- Closes the filler of a 20 litre spray tank; opened and shut many times a day by a gloved hand, without tools.
- Datum: base of the tank's neck, with heights upward.
- Neck: 116 mm outside, rim at 24 mm. Four lugs stand 2.5 mm out, with undersides at 11 mm and lead-in ramps. Two of them have end stops.
- A mesh strainer hangs in the neck, 108 mm wide inside at the top. Its flange, 112.4 mm across and 0.4 mm thick, lies on the neck's rim under the seal.
- The cap must lock in an eighth of a turn.
- Seal: a foam ring, 118 mm outside, 102 mm bore and 5 mm thick, to be squeezed by about a quarter. It must stay with the cap, yet pull off for cleaning.
- A push-in air valve needs a 12 mm hole in the middle.
- A separate pull tab is fixed 42 mm from the middle by one 3.5 mm tapping screw.
- Crop chemicals, sun and washing.
- 20,000 a year.

PP resists the chemicals and moulds cheaply, so the cap is one PP moulding. Plain PP turns brittle in the sun, so the grade must be UV-stabilised.

Four lugs, 20 mm wide and 3 mm thick, reach under those of the neck and overlap them by 2 mm. Inward lugs would normally need a collapsing core. Instead, four windows in the top let one half of the mould reach their upper faces, so the tool opens straight. The windows lie outside the sealing line.

The ceiling sits 3.6 mm above the neck's rim, which squeezes the 5 mm ring by 28% where it seals, on the bare rim outside the strainer. Over the strainer's flange only 3.2 mm is left, and the squeeze is 36%; that is more than asked, but the foam bears it. A low inner wall, slightly larger than the ring's bore, holds it by stretch alone.

For a glove the rim is 140 mm across, with twelve ribs to push against. The top is 3 mm thick, and a boss below it gives the tab's screw enough depth without breaking through into the tank.

The part in build123d (millimetres):

```python
"""Tank cap."""

import math
from build123d import *

ADD = Mode.ADD
CUT = Mode.SUBTRACT
NECK_D = 116
NECK_H = 24


def rounded(length, width, radius=0, at=(0, 0)):
    with BuildSketch() as sketch, Locations(at):
        RectangleRounded(length, width, radius) if radius else Rectangle(length, width)
    return sketch.sketch


def oblong(length, width, at=(0, 0), turn=0):
    with BuildSketch() as sketch, Locations(at):
        SlotOverall(length, width, rotation=turn)
    return sketch.sketch


def outline(points, radius=0):
    area = sum(a[0] * b[1] - b[0] * a[1] for a, b in zip(points, [*points[1:], points[0]]))
    with BuildSketch() as sketch:
        Polygon(*(points if area > 0 else points[::-1]), align=None)
        if radius:
            fillet(sketch.vertices(), radius)
    return sketch.sketch


def around(sketch, count, first=0):
    return [Rot(Z=first + 360 * k / count) * sketch for k in range(count)]


def draw(sketch, z0, z1, taper=0, mode=ADD, plane=Plane.XY):
    """Extrudes a sketch, or a list of them, from z0 to z1; with a taper it narrows toward z1."""
    faces = [plane.offset(z0) * face for one in (sketch if isinstance(sketch, list) else [sketch]) for face in one.faces()]
    return extrude([face if z1 > z0 else -face for face in faces], abs(z1 - z0), taper=taper, mode=mode)


def posts(points, d, z0, z1, taper=0, mode=ADD, plane=Plane.XY):
    """Round bosses or holes, d across at z0."""
    r0, r1 = d / 2, d / 2 - abs(z1 - z0) * math.tan(math.radians(taper))
    with Locations(*[plane.location * Pos(*at, (z0 + z1) / 2) * Rot(X=180 * (z1 < z0)) for at in points]):
        return Cone(r0, r1, abs(z1 - z0), mode=mode) if taper else Cylinder(r0, abs(z1 - z0), mode=mode)


def spin(profile, mode=ADD, place=Location(), radius=0):
    """Revolves an outline of (radius, height) about the z axis of a place."""
    return revolve(place * (Plane.XZ * outline(profile, radius)), Axis.Z.located(place), mode=mode)


LUG_Z, LUG_OUT, CAP_LUG_W = 11, 2.5, 20  # the cap locks in an eighth of a turn
CAP_CEILING = NECK_H + 3.6
CAP_D = 140
TAB_AT = 42  # where the pull tab is fixed on the cap


def cap_windows():
    """Through these the mould reaches the tops of the cap's lugs."""
    with BuildPart() as windows:
        draw(around(rounded(8, CAP_LUG_W + 1, at=(NECK_D / 2 + 3.9, 0)), 4), CAP_CEILING + 3, LUG_Z, 1.5)
    return windows.part


GASKET = (NECK_D + 2, NECK_D - 14, 5)  # closed-cell EPDM, squeezed 28% on the neck's rim outside the strainer

top, skirt, under, seat = CAP_CEILING + 3, NECK_D / 2 + LUG_OUT + 0.7, LUG_Z - 3, GASKET[1] / 2 + 0.8
with BuildPart() as cap:
    spin([(6, CAP_CEILING), (skirt - 0.2, CAP_CEILING), (skirt, under), (CAP_D / 2, under), (CAP_D / 2 - 0.1, LUG_Z), (skirt + 3, LUG_Z), (skirt + 2.6, top - 2), (skirt + 1, top), (6, top)])
    draw(around(oblong(7, 3, (CAP_D / 2 - 4, 0)), 12, 15), LUG_Z, top - 3, 1)
    draw(around(rounded(4, CAP_LUG_W, at=(NECK_D / 2 + 2.5, 0)), 4), LUG_Z, under, 1)
    add(cap_windows(), mode=CUT)
    spin([(seat - 1.7, CAP_CEILING), (seat, CAP_CEILING), (seat - 0.2, CAP_CEILING - 6), (seat - 1.5, CAP_CEILING - 6)])  # the gasket is stretched over it
    posts([(TAB_AT, 0)], 8, CAP_CEILING, CAP_CEILING - 7, 1)
    posts([(TAB_AT, 0)], 2.9, top, top - 8, 0.5, CUT)

result = cap.part
```
